- Keeps one propeller of a small quadcopter off walls. Four a craft, so 800,000 a year, all identical.
- Datum: motor axis and the shell seam's plane; u points outward along the arm, z up.
- It is held by the motor can, 6.0 mm across, inside a pod of 5.55 mm outer radius. Between can and pod, z = 0 to 3.0 and a radius of 4.6 mm are free, but for the leads of lamp and motor, which come in to a radius of 4.1 mm below z = 0.5.
- Two notches lead out of the pod, each 1.6 mm wide and 2.9 mm high. Their middle lines lie at v = ±(3.45 + 0.4u).
- The propeller's blades sweep a radius of 23.25 mm, no lower than z = 10.
- The gift box allows 44 mm from the axis, fore-and-aft and sideways.
- Worst case: the 30.5 g craft falls 1.5 m onto one guard, 0.45 J, rounded up to 0.5 J.

A bow across the outside stops a flat wall, so a full ring round the propeller isn't needed. It spans 43 mm, about 34 mm out from the axis, and stays below the blades.

Two struts carry it from a ring round the motor can. Three flats in the ring grip the can with 0.2 mm of interference, and a lead-in lets the motor be pushed through. Inside the pod the struts are 1.4 mm wide and 2.4 mm high, to pass the notches. Farther out they become 2.0 wide and 1.3 high, then flare into the bow.

PP gives in a knock and springs back. The piece is moulded with one parting that climbs along the struts, without slides. By itself it can't take 0.5 J without a permanent bend: even with all its 290 mm³ at yield (30 MPa, modulus 1400 MPa, so 0.32 mJ/mm³) it would hold only 0.09 J. No section that passes the notches makes up for that. Before the mould is cut, drops of the whole craft from 1.5 m have to show whether pod, arm and floor take the rest, or the guard stays bent.

CAD program (CadQuery, mm):

```python
"""Guard. The origin is on the motor axis at floor height: the seam, the brief's z = 0, lies at z = 16 here. x is the brief's u, and y its v."""

import math
import cadquery as cq

GRIP = 0.2  # interference of the ring's three flats on the can, on the diameter: twice what a moulding strays
MOTOR_D = 6
RING_D, RING_H, STRUT_Z, BOW_Z = 7.8, 2.6, 17.45, 21.3
STRUT_V, STRUT_SPREAD = 3.45, 0.4  # offset at the motor axis, and its growth along the arm's line
STRUT = [(-1.2, STRUT_Z, 1.4, 2.4), (4, STRUT_Z + 0.05, 1.4, 2.4), (10, 18.2, 1.55, 2.3), (19, 19.5, 1.8, 2.0), (24.5, 20.33, 1.9, 1.65), (29.7, 21.08, 2.0, 1.3)]  # u, z, wide, high
STRUT_FLARE = [STRUT[-1], (30.2, 21.15, 2.1, 1.27), (30.7, 21.23, 2.55, 1.23), (31.2, BOW_Z, 3.6, 1.2)]  # it blends into the bow
BOW_REACH, BOW_R, BOW_HALF_ANGLE, BOW_TIP_RAKE = 34.2, 43, 30, 35
BOW = [(0, 2.0, 1.2), (0.35, 1.7, 1.45), (0.7, 1.15, 2.0), (1, 0.95, 2.3)]  # share of the half angle, wide, high


def polar(r, degrees):
    return r * math.cos(math.radians(degrees)), r * math.sin(math.radians(degrees))


def three_lands(d, grip, z0, z1):
    """A bore for a shaft of d, which three flats grip."""
    plane = cq.Workplane("XY", origin=(0, 0, z0))
    flats = plane.polygon(3, (d - grip) / math.cos(math.pi / 3)).extrude(z1 - z0)
    return plane.circle((d + grip) / 2).extrude(z1 - z0).intersect(flats)


def oval(plane, wide, high):
    """An ellipse in a plane whose x is upright."""
    return cq.Workplane(plane).ellipse(high / 2, wide / 2).val()


def strut_station(u, z, s):
    """The plane across the strut on side s at this u."""
    return cq.Plane(
        origin=(u, s * (STRUT_V + u * STRUT_SPREAD), z),
        xDir=(0, 0, 1),
        normal=(1, s * STRUT_SPREAD * (u >= STRUT[-1][0]), 0),
    )


def bow_station(share):
    """The plane across the bow at this share of its half angle."""
    angle = share * BOW_HALF_ANGLE
    x, y = polar(BOW_R, angle)
    return cq.Plane(origin=(x + BOW_REACH - BOW_R, y, BOW_Z), xDir=(0, 0, 1), normal=(*polar(1, angle + 90), 0))


bow = [(-share, *size) for share, *size in BOW[:0:-1]] + BOW

# the bow's tips are cut back underneath
rake = (
    cq.Workplane(bow_station(1))
    .transformed(rotate=(0, -BOW_TIP_RAKE, 0), offset=(0.1, 0, 0))
    .box(4, 3, 1, centered=(True, True, False))
)

guard = cq.Workplane("XY", origin=(0, 0, STRUT_Z - RING_H / 2)).circle(RING_D / 2).extrude(RING_H)
for s in (1, -1):
    for rows in (STRUT, STRUT_FLARE):
        guard = guard.union(
            cq.Workplane(obj=cq.Solid.makeLoft([oval(strut_station(u, z, s), wide, high) for u, z, wide, high in rows]))
        )
guard = guard.union(
    cq.Workplane(obj=cq.Solid.makeLoft([oval(bow_station(share), wide, high) for share, wide, high in bow]))
)
guard = guard.cut(rake).cut(rake.mirror("XZ"))
guard = guard.cut(three_lands(MOTOR_D, GRIP, STRUT_Z - RING_H, STRUT_Z + RING_H))
guard = guard.cut(
    cq.Workplane(
        obj=cq.Solid.makeCone(MOTOR_D / 2 + 0.15, MOTOR_D / 2 - 0.15, 0.6, cq.Vector(0, 0, STRUT_Z - RING_H / 2))
    )
)

result = guard
```
